A regulator's knob is pulled up 4 mm to unlock it. This ring must then show, from any side, that the setting is free, and disappear when the knob is pushed down.

- It sits round a fixed metal neck in a groove of 32 mm diameter and 3.3 mm height. The groove's lower side is a shoulder of 34.5 mm diameter, the datum.
- It is put on from above over a plain length of 32.8 mm diameter and must then stay for good, without tools or glue.
- The knob's skirt slides over it. The skirt's bore is 35.5 mm at the shoulder and 35.3 mm at 5 mm above it, and it must not rub.
- No working load; oily fingers, 5 to 60 °C.
- 100,000 a year.

The ring has to stretch once over 32.8 mm and close into a 32 mm groove. Acetal does this as a closed hoop: from its 32.1 mm bore the stretch is 0.7 / 32.1 = 2.2%, which it recovers from. A split ring would leave a gap in the signal.

It is injection moulded in orange, so the colour cannot wear off. The bore opens to 32.9 mm at the foot over a height of 0.7 mm, which starts it over the neck by itself.

The outside is 34.5 mm, flush with the shoulder, and leaves at least 0.4 mm to the knob's skirt all round. The height of 3.1 mm leaves 0.2 mm of play in the groove and is fully uncovered by the 4 mm lift. The section is about 1.2 mm thick.

The part in CadQuery (millimetres):

```python
"""Indicator ring. Shows when the knob is unlocked. Origin on its underside"""

import cadquery as cq

NECK_D = 34.5
RING_D = 32
RING_H = 3.3

r, top = RING_D / 2 + 0.05, RING_H - 0.2

result = (
    cq.Workplane("XZ")
    .polyline([(r + 0.4, 0), (NECK_D / 2, 0), (NECK_D / 2 - 0.05, top), (r, top), (r, 0.7)])
    .close()
    .revolve(360, (0, 0, 0), (0, 1, 0))
)
```
